In an oil-filled solenoid, this is the front section of the pressure tube, and it must lead magnetic flux from the steel housing to the pole. Take the face against the pole's flange as datum. The 14.94 mm pole core reaches 22.5 mm in and carries an O-ring at 9 mm that stands 15.6 mm across before fitting; a 14.8 mm armature on 14.95 mm guide rings enters the same way and works over the 3 mm beyond the pole. The housing offers a 23 mm recess with a shoulder 3 mm from the datum, then a 19 mm hole. A non-magnetic ring continues the tube behind the pole face. Pressure is 160 bar, the thrust on the shoulder 4.5 kN, and the yearly number 20,000.

The tube has to be magnetic, resist 160 bar and join to a non-magnetic ring without leaking. Stainless 430 does this; it is turned from tube, brazed to the ring and finished afterwards.

With 18.9 mm outside and a 15 mm bore, the equivalent stress is √3 × 16 × 18.9² / (18.9² − 15²) = 75 MPa, against about 205 MPa yield. A 22.9 mm flange, 3 mm thick, fills the recess and takes the thrust: 4.5 kN over π × 18.9 × 3 mm is 25 MPa in shear.

The rear end is a 3 mm cone that starts at the pole face and thins toward the bore. It spans the armature's working stroke and evens the pull, and it gives the braze nearly twice the area of a butt joint. Lands of 0.2 mm avoid knife edges.

The mouth opens to 16 mm over 1.5 mm, so the O-ring and guide rings enter without being cut.

The part in CadQuery (millimetres):

```python
"""Front tube."""

import cadquery as cq

EDGE = 0.3  # chamfer on turned ends
FLANGE_SEAT_D = 23
FLANGE_D = FLANGE_SEAT_D - 0.1
TUBE_AT = 1.5
TUBE_FLANGE_T = 3
TUBE_HOLE = 19
TUBE_D, TUBE_BORE, TUBE_MOUTH_D, TUBE_MOUTH_L = TUBE_HOLE - 0.1, 15, 16, 1.5  # 75 MPa at 160 bar
POLE_FACE_AT = 24
SCARF_L = 3
SCARF_LAND = 0.2
GAP_RING_AT = POLE_FACE_AT  # the front tube's cone spans the stroke, and evens the pull
TUBE_MOUTH = [(TUBE_BORE / 2, TUBE_MOUTH_L), (TUBE_MOUTH_D / 2, 0)]  # lead-in for the guide rings and the seal
TUBE_FLANGE = [(FLANGE_D / 2, TUBE_FLANGE_T - EDGE), (FLANGE_D / 2 - EDGE, TUBE_FLANGE_T), (TUBE_D / 2, TUBE_FLANGE_T)]


def scarf(z, way):
    """The cone on which a magnetic tube meets the gap ring, from the outside in."""
    tip = z + way * SCARF_L
    return [(TUBE_D / 2, z), (TUBE_D / 2 - SCARF_LAND, z), (TUBE_BORE / 2 + SCARF_LAND, tip), (TUBE_BORE / 2, tip)]


tube = (
    cq.Workplane("XZ")
    .polyline([*TUBE_MOUTH, (FLANGE_D / 2, 0), *TUBE_FLANGE, *scarf(GAP_RING_AT - TUBE_AT, 1)])
    .close()
    .revolve(360, (0, 0, 0), (0, 1, 0))
)

result = tube
```
